- Closes a robotic mower's sealed housing from above; carries its controls and the outer shell's sprung posts.
- Datum: ground under the axle; x across, y to the tail, z up.
- Housing rim: 3.5 mm wall, z = 129 at y = 0, rising 3.5° tailward. A 3.5 mm sponge cord on it is squeezed to 2.4. Eight 3.9 mm screws outside the wall, four inside at (±45, −349), (±86, −275).
- Height screw: Ø10 journal at (0, −218), sealed by its own O-ring 7.5 x 1.5, knob seat z = 172.3; detent ball Ø5 at (17, −218); dial at (0, −172.4).
- Guide rod: Ø7.8 at (0, −237), top z = 172.
- Cutter, at its highest: Ø72 motor cup at (0, −165), with an arm forward to y = −245; top z = 163.
- Caster's post: Ø18.2 cap at (0, −338), top z = 121.5.
- Display board: 58 x 110 at (11, −69), top z = 168.5. Over it a window 44 x 26 x 1 at (11, −99), and four Ø9 keys, 13 apart, about (11, −74).
- Switches: Ø20 at (−30.5, −99), Ø12 at (0, 4). Socket: Ø8 at (−45, 123). Vent: Ø10 at (45, 128).
- Posts: (±140, −222, 129), (±80, 100, 144); 3 N each, bending 5 mm.
- Hose jets, sun-warmed.
- 20,000 yearly.

The neighbours end at many heights, so one ABS moulding steps up to meet them: a sloping deck along the rim, a raised console for display and knob, and hollow towers under the posts. ABS shrinks little, which keeps the long seal channel true.

The deck is 2.8 mm thick, with four cross ribs behind the console. Its channel leaves 2.4 mm for the cord, and a skirt laps 2.5 mm over the outside of the rim, so a jet doesn't strike the cord directly.

The four inner screws pierce the sealed room. They get flat pads for sealing washers; the outer eight need none.

The journal turns in a 10.25 mm bore. The rod's top sits in an 8.0 mm socket that steadies it sideways, with 0.5 mm left above. The detent has its own blind pocket, so no water passes there.

The front posts stand outside the wall, so ears reach out under them.

The model, in CadQuery:

```python
"""Cover."""

import math
import cadquery as cq

WALL, THIN, TUB_WALL = 3, 2.5, 3.5
DRAFT = 1.5
FINE_DRAFT = 0.6
CORNER_R, THIN_CORNER_R, ROOT_R = 1.5, 1.2, 0.7  # inside corners between walls, between thin walls, and at the roots of ribs and bosses
SLOPE = 3.5  # the rim of the tub, the housing under this cover, rises toward the tail by this angle
BOSS_D = 8
PILOT_D = 3.1
CLEAR_D = 4.3
SMALL_BOSS_D = 6
SMALL_PILOT_D = 2.3
STOP_POST = (24, 4)
TUB_PLAN = [(60, -384, 20), (110, -252, 150), (127, -150, 150), (127, 100, 30), (90, 150, 25)]  # corners of the floor (x, y, radius)
FLOOR_Z = 54
RIM_Z = 129
NOSE_Z = 72
LIP = 2.5
SEAL_ROOM = 2.4
COVER_TOP = 5.2
LUG_SPOTS = [(1, 0.8), (2, 0.34), (2, 0.84), (4, 0.17)]
LUG_OUT = 8.5
NOSE_SCREWS = [(45, -349, NOSE_Z), (86, -275, FLOOR_Z)]  # within the seal (x, y, z of the floor)
CONSOLE_PLAN = [(29, -250, 17), (45, -195, 55), (45, -10, 6)]
CONSOLE_Z, CONSOLE_DRAFT, KNOB_DECK_Z, CONSOLE_STEP_Y = 178, 3, 169, -129
HUMP_PLAN, HUMP_Z = [(17, -358, 12), (27, -272, 10)], 127
PANEL_X = 11
LCD_Y = -99
WINDOW_SIZE = (44, 26)
SIGHT_SIZE = (36, 18)
WINDOW_R = 3
WINDOW_T = 1
KEY_Y = -74
KEY_PITCH = 13
KEY_D = 9
KEYS = 4
SWITCH, SWITCH_HOLE_D = (-30.5, -99), 20.2
COVER_RIBS = (18, 45, 72, 112)
STOP_DECK_SIZE = (22, 44)
STOP_DECK_Y = -7
STOP_DECK_Z = 172
STOP_SWITCH_D = 12
RAIN_SOCKET = (-45, 123)
RAIN_SOCKET_D = 8
BREATHER, BREATHER_HOLE_D = (45, 128), 10
POSTS = [(140, -222, 129), (80, 100, 144)]
POST_SPIGOT_L = 6
POST_NECK_D = 17
POST_NECK_H = 3
POST_PILOT = (7.6, 2)
POST_SCREW_L = 16
COVER_EAR = 14
BOARD_T = 1.6
DISPLAY_BOARD = dict(size=(58, 110), at=(PANEL_X, -69, 166.9), holes=[(x, y) for x in (-23, 23) for y in (-49.5, 11)])
SPINDLE_Y = -165
ROD_OFFSET = 72
ROD_D = 7.8
ROD_Z = (87, 172)
SCREW_OFFSET = 53
JOURNAL_D = 10
KNOB_SEAT_Z = 172.3
SCREW_END_PLAY = 0.5
KNOB_Z = (176, 187)
DETENT_R = 17
DETENT_BALL_D = 5
DETENT_FLOOR_Z = 165
GEAR_MODULE = 0.8
PINION_TEETH = 18
DIAL_TEETH = 96
DIAL_SPIGOT_D = 6.5
DIAL_SPIGOT_Z = 175.1
UP = cq.Vector(0, 0, 1)
RIM = cq.Location((0, 0, RIM_Z), (1, 0, 0), SLOPE)
KNOB_Y, ROD_Y = SPINDLE_Y - SCREW_OFFSET, SPINDLE_Y - ROD_OFFSET
DIAL_Y = KNOB_Y + GEAR_MODULE * (PINION_TEETH + DIAL_TEETH) / 2
STOP_SWITCH = (0, STOP_POST[1], STOP_DECK_Z)


def tan(degrees):
    return math.tan(math.radians(degrees))


def both(*points):
    """The points of one side, and their mirror images."""
    return [(side * x, *rest) for x, *rest in points for side in (1, -1)]


def copies(points, shape):
    """One feature at several points."""
    return cq.Workplane().pushPoints(points).eachpoint(lambda at: shape.val().moved(at))


def rim_z(y):
    return RIM_Z + y * tan(SLOPE)


def turned(*points):
    """A profile of (radius, z) points, revolved about z."""
    return cq.Workplane("XZ").polyline(points).close().revolve(360, (0, 0, 0), (0, 1, 0))


def peg(d, z0, z1, draft=FINE_DRAFT):
    """A round boss or hole, d across at z0, that narrows toward z1 by its draft."""
    return turned((0, z0), (d / 2, z0), (d / 2 - abs(z1 - z0) * tan(draft), z1), (0, z1))


def bore(d, mouth, floor, lead=0.4):
    """A straight hole from z = mouth to z = floor, with a lead-in chamfer."""
    return turned((0, mouth), (d / 2 + lead, mouth), (d / 2, mouth + math.copysign(lead, floor - mouth)), (d / 2, floor), (0, floor))


def pilot(d, mouth, floor, lead=0.4):
    """A cored hole for a thread-forming screw: d across where the screw bites, with draft and a lead-in chamfer."""
    r = d / 2 + 0.05
    return turned((0, mouth), (r + lead, mouth), (r, mouth + math.copysign(lead, floor - mouth)), (r - abs(floor - mouth) * tan(FINE_DRAFT), floor), (0, floor))


def loft(*wires):
    return cq.Workplane(obj=cq.Solid.makeLoft(list(wires), True))


def whole(corners):
    return [*corners, *[(-x, y, r) for x, y, r in corners[::-1]]]


def outline(corners, grow=0.0, flare=lambda y: 0, stretch=1.0):
    """A symmetric plan with round corners, grown all round."""
    run, points = whole(corners), []
    for a, (x, y, r), b in zip(run[-1:] + run, run, run[1:] + run):
        before, after = (cq.Vector(q[1] - p[1], p[0] - q[0]).normalized() for p, q in ((a, (x, y)), ((x, y), b)))
        corner = cq.Vector(x, y) + (before + after) * ((grow + flare(y)) / (1 + before.dot(after)))
        points.append((cq.Vector(corner.x, corner.y * stretch), r + grow + flare(y)))
    plan = cq.Face.makeFromWires(cq.Wire.makePolygon([p for p, _ in points], close=True))
    for p, r in points:
        plan = plan.fillet2D(r, [min(plan.Vertices(), key=lambda v: (v.Center() - p).Length)])
    return plan.outerWire()


def drafted(corners, z0, z1, draft=DRAFT, grow=0.0):
    """A symmetric plan, true to size at z0, carried to z1 and narrowing by its draft."""
    start = outline(corners, grow).moved(cq.Location((0, 0, z0)))
    end = outline(corners, grow - abs(z1 - z0) * tan(draft)).moved(cq.Location((0, 0, z1)))
    return loft(start, end)


def pad(size, radius):
    """The plan of a rectangle with round corners."""
    return [(size[0] / 2, -size[1] / 2, radius), (size[0] / 2, size[1] / 2, radius)]


def rib(y):
    """A drafted rib across the cover, rooted in its top."""
    return cq.Workplane("YX", origin=(0, y, rim_z(y) + SEAL_ROOM + 1)).rect(2, 220).extrude(SEAL_ROOM + 5, taper=FINE_DRAFT)


def beneath(lift):
    """All that lies under the plane of the rim, lifted."""
    return cq.Workplane(cq.Plane(cq.Location((0, 0, lift)) * RIM)).rect(1200, 1200).extrude(-400)


def flip(p):
    return cq.Vector(-p.x, p.y, p.z)


def rim_outline(grow, lift):
    """The tub's outside at its sloping rim, grown and lifted."""
    plan = outline(TUB_PLAN, grow, lambda y: (rim_z(y) - FLOOR_Z) * tan(DRAFT), 1 / math.cos(math.radians(SLOPE)))
    return plan.moved(cq.Location((0, 0, lift)) * RIM)


def rim_band(grow, lift, top):
    """A solid on the rim's outline, from lift to top, drafted upward."""
    return loft(rim_outline(grow, lift), rim_outline(grow - (top - lift) * tan(DRAFT), top))


def lugs():
    """The cover's screws round the tub: for each the point on the wall and the screw's place."""
    run, spots = whole(TUB_PLAN), []
    for side, share in LUG_SPOTS:
        a, b = cq.Vector(*run[side][:2]), cq.Vector(*run[side + 1][:2])
        out = (b - a).cross(UP).normalized()
        wall = a + (b - a) * share
        wall = wall + out * ((rim_z(wall.y) - FLOOR_Z) * tan(DRAFT))
        at = wall + out * LUG_OUT
        spots += [(wall, at), (flip(wall), flip(at))]
    return spots


def console(depth, radius):
    """The cover's raised parts with rounded edges, or the room at a depth within them."""
    step, deck_z = CONSOLE_STEP_Y + depth, KNOB_DECK_Z - depth
    foot = cq.Vector(0, step - 1.5, deck_z)  # the inside corner of the step stays sharp
    over_knob = (
        cq.Workplane("YZ")
        .polyline([(-300, deck_z), (step - 1.5, deck_z), (step + 1.5, 187), (-300, 187)])
        .close()
        .extrude(80, both=True)
    )
    raised = (
        drafted(CONSOLE_PLAN, CONSOLE_Z - depth, 100, -CONSOLE_DRAFT, -depth)
        .cut(over_knob)
        .edges()
        .filter(lambda e: e.BoundingBox().zmin > HUMP_Z and (e.Center() - foot).Length > 1)
        .fillet(radius)
    )
    hump = drafted(HUMP_PLAN, HUMP_Z - depth, 100, -CONSOLE_DRAFT, -depth).faces(">Z").edges().fillet(radius)
    stop_deck = (
        drafted(pad(STOP_DECK_SIZE, 9), STOP_DECK_Z - depth, 100, -CONSOLE_DRAFT, -depth)
        .faces(">Z")
        .edges()
        .fillet(radius)
        .translate((0, STOP_DECK_Y, 0))
    )
    return raised.union(stop_deck).union(hump)


def post_tower(depth=0.0):
    """The tower under a shell post, or its hollow; z = 0 is the spring's seat."""
    top = -POST_NECK_H - depth
    return turned((0, -22), (12 - depth, -22), (POST_NECK_D / 2 + 1.6 - depth, top), (0, top))


def cover_ear(wall, at):
    centre, run = wall * 0.25 + at * 0.75, at - wall
    angle = math.degrees(math.atan2(run.y, run.x))
    length, height = LUG_OUT / 2 + 10, 5.5
    grow = height * tan(DRAFT)
    return (
        cq.Workplane(origin=(centre.x, centre.y, rim_z(at.y) - 5))
        .slot2D(length + 2 * grow, 10 + 2 * grow, angle)
        .workplane(offset=height)
        .slot2D(length, 10, angle)
        .loft(ruled=True)
    )


under_console, board_top = CONSOLE_Z - WALL, DISPLAY_BOARD["at"][2] + BOARD_T
post_x, post_y, _ = POSTS[0]
knob, detent, rod, dial, lcd = (0, KNOB_Y, 0), (DETENT_R, KNOB_Y, 0), (0, ROD_Y, 0), (0, DIAL_Y, 0), (PANEL_X, LCD_Y, 0)
under_deck, pilot_top, post_floor = KNOB_DECK_Z - WALL, POST_PILOT[1] - POST_NECK_H, POST_SPIGOT_L - POST_SCREW_L - 1
board_screws = [(DISPLAY_BOARD["at"][0] + u, DISPLAY_BOARD["at"][1] + v) for u, v in DISPLAY_BOARD["holes"]]
nose_screws = [(x, y, rim_z(y)) for x, y, _ in both(*NOSE_SCREWS)]
lug_screws = [(at.x, at.y, rim_z(at.y)) for _, at in lugs()]
keys = [(PANEL_X + KEY_PITCH * (k - (KEYS - 1) / 2), KEY_Y) for k in range(KEYS)]

# The edges of the back wall lead the fillet round the whole band, above and below.
cover = rim_band(0.4 + THIN, -LIP - 1, COVER_TOP).faces(">Y").edges().fillet(2)

# Console, ears for the screws and the front posts, and the posts' towers.
cover = cover.union(console(0, THIN).cut(beneath(SEAL_ROOM)))
feet = [edge for face in cover.faces().vals() for wire in face.innerWires() for edge in wire.Edges()]
cover = cover.newObject(feet).fillet(CORNER_R)
for wall, at in lugs():
    cover = cover.union(cover_ear(wall, at))
cover = (
    cover
    .union(copies(both((post_x + COVER_EAR - 20, post_y, rim_z(post_y))), drafted(pad((40, 30), 12), 0.7, -6, -DRAFT)))
    .union(copies(nose_screws, peg(10, 3, COVER_TOP + 0.6, DRAFT)))
    .union(copies(both(*POSTS), post_tower()))
)

# The room under it, and the channel for the seal.
cover = cover.cut(beneath(-LIP)).cut(copies(both(*POSTS), post_tower(THIN)))
rim_top = cq.selectors.DirectionMinMaxSelector(cq.Plane(RIM).zDir)
inner_lip = loft(rim_outline(-TUB_WALL - 0.4, -LIP - 2), rim_outline(-TUB_WALL - 0.25, SEAL_ROOM + 1))
room = rim_band(-TUB_WALL - 2.6, -LIP - 1, SEAL_ROOM).faces(rim_top).edges().fillet(THIN_CORNER_R)
channel = rim_band(0.42, -LIP - 1, SEAL_ROOM).cut(inner_lip).faces(rim_top).edges().fillet(ROOT_R)
cover = cover.cut(room).cut(channel).cut(console(WALL, CORNER_R))

# Ribs, the height screw's bearing, the detent's pocket and the display board's bosses.
for y in COVER_RIBS:
    cover = cover.union(rib(y))
pocket = turned((0, DETENT_FLOOR_Z - 2), (4.2, DETENT_FLOOR_Z - 2), (4.4, KNOB_DECK_Z - 1), (4.3, KNOB_Z[0] - 0.5), (0, KNOB_Z[0] - 0.5))
cover = (
    cover
    .union(peg(JOURNAL_D + 5.5, KNOB_DECK_Z - 1, KNOB_SEAT_Z - SCREW_END_PLAY, DRAFT).translate(knob))
    .union(pocket.translate(detent))
    .union(copies(board_screws, peg(SMALL_BOSS_D, board_top, under_console + 1, -FINE_DRAFT)))
)

# The socket for the cutter's rod, the dial's spigot and its pointer, and a boss with a pilot for each post's foot.
pointer = (
    cq.Workplane(origin=(0, 0, CONSOLE_Z - 1))
    .polyline([(0, CONSOLE_STEP_Y + 1), (3, CONSOLE_STEP_Y + 8), (-3, CONSOLE_STEP_Y + 8)])
    .close()
    .extrude(1.6, taper=DRAFT)
)
cover = (
    cover
    .union(peg(ROD_D + 5.5, KNOB_DECK_Z - 1, ROD_Z[1] + THIN, DRAFT).translate(rod))
    .union(peg(DIAL_SPIGOT_D, KNOB_DECK_Z - 1, DIAL_SPIGOT_Z).translate(dial))
    .union(peg(DIAL_SPIGOT_D, under_deck + 1, under_deck - 0.8).translate(dial))
    .union(pointer)
    .union(copies(both(*POSTS), peg(POST_PILOT[0], -POST_NECK_H - 1, pilot_top)))
    .union(copies(both(*POSTS), peg(BOSS_D, -POST_NECK_H - 1, post_floor - 2)))
)

# Openings for display, keys and switches, and all holes.
cover = (
    cover
    .cut(drafted(pad(WINDOW_SIZE, WINDOW_R), CONSOLE_Z - WINDOW_T, CONSOLE_Z + 1, grow=0.2).translate(lcd))
    .cut(drafted(pad(SIGHT_SIZE, 2), under_console - 1, CONSOLE_Z, 0).translate(lcd))
    .cut(copies(keys, peg(KEY_D + 0.6, CONSOLE_Z, under_console, 0)))
    .cut(peg(SWITCH_HOLE_D, CONSOLE_Z, under_console, 0).translate((*SWITCH, 0)))
    .cut(peg(STOP_SWITCH_D + 0.2, 0, -WALL, 0).translate(STOP_SWITCH))
    .cut(bore(JOURNAL_D + 0.25, under_deck, KNOB_SEAT_Z, 0.5).translate(knob))
    .cut(bore(ROD_D + 0.2, under_deck, ROD_Z[1] + 0.5, 1).translate(rod))
    .cut(pilot(SMALL_PILOT_D, DIAL_SPIGOT_Z, DIAL_SPIGOT_Z - 8, 0.3).translate(dial))
    .cut(copies(both(*POSTS), pilot(PILOT_D, pilot_top, post_floor)))
    .cut(bore(DETENT_BALL_D + 0.3, KNOB_Z[0] - 0.5, DETENT_FLOOR_Z, 0.3).translate(detent))
    .cut(copies(board_screws, pilot(SMALL_PILOT_D, board_top, under_console + 0.6, 0.3)))
    .cut(copies(lug_screws + nose_screws, peg(CLEAR_D, -4, 7, 0)))
)
for (x, y), d in ((RAIN_SOCKET, RAIN_SOCKET_D + 0.3), (BREATHER, BREATHER_HOLE_D)):
    cover = cover.cut(peg(d, 0, 7, 0).translate((x, y, rim_z(y))))

result = cover
```
